Keep a 10 mm wide S3M timing belt on its pulley: one of these goes on each end of the teeth. The pulley is aluminium, with teeth 27.9 mm across and 11 mm long. Beyond the teeth a round shoulder of 23 mm is left at each end, with a thin rim that can be formed outward to 24 mm to hold what sits on it, 0.91 mm from the teeth. The belt's back stands about 1 mm above the teeth. It runs both ways at up to 6 m/s and pushes sideways only lightly, but it must not climb or fray. The whole pulley has to pass through a 50 mm hole. That makes 40,000 a year.

The side load is light, so a thin ring is enough. I blank it from 0.91 mm 5052-H32 strip, which fills the space under the formed rim, and flare it between punch and die. This alloy bends without cracking, and it suits the aluminium pulley.

The hole is 23.15 mm, an easy fit on the shoulder. The rim, once formed to 24 mm, overlaps it by 0.4 mm all round.

The ring stays flat against the teeth out to their tips at 27.9 mm, so it closes the grooves' ends. From there it flares away from the belt by 14 degrees, and a belt that wanders meets a slope, not an edge. The outside is 34 mm. That stands 3 mm above the teeth, about 2 mm over the belt's back, and passes the 50 mm hole easily. The ring is the same for both ends, turned over.

The model, in CadQuery:

```python
"""Pulley flange. It lies against the teeth at z = 0 and flares away from the belt."""

import math
import cadquery as cq

TEETH, BELT_PITCH, PITCH_LINE = 30, 3, 0.381
PITCH_D = TEETH * BELT_PITCH / math.pi
TEETH_OD = PITCH_D - 2 * PITCH_LINE
PULLEY_SHOULDER_D = 23
RIM_D, RIM_T, RIM_FLARE, RIM_PLAY = 34, 0.91, 14, 0.15


def tan(degrees):
    return math.tan(math.radians(degrees))


def revolved(*corners):
    """What is revolved about z, from its corners as (diameter, z)."""
    return (
        cq.Workplane("XZ")
        .polyline([(d / 2, z) for d, z in corners])
        .close()
        .revolve(360, (0, 0), (0, 1))
    )


rise = (RIM_D - TEETH_OD) / 2 * tan(RIM_FLARE)
edge = RIM_T / math.cos(math.radians(RIM_FLARE))
flange = revolved(
    (PULLEY_SHOULDER_D + RIM_PLAY, 0),
    (TEETH_OD, 0),
    (RIM_D, rise),
    (RIM_D, rise + edge),
    (TEETH_OD - 2 * RIM_T * tan(RIM_FLARE / 2), RIM_T),
    (PULLEY_SHOULDER_D + RIM_PLAY, RIM_T),
)

result = flange
```
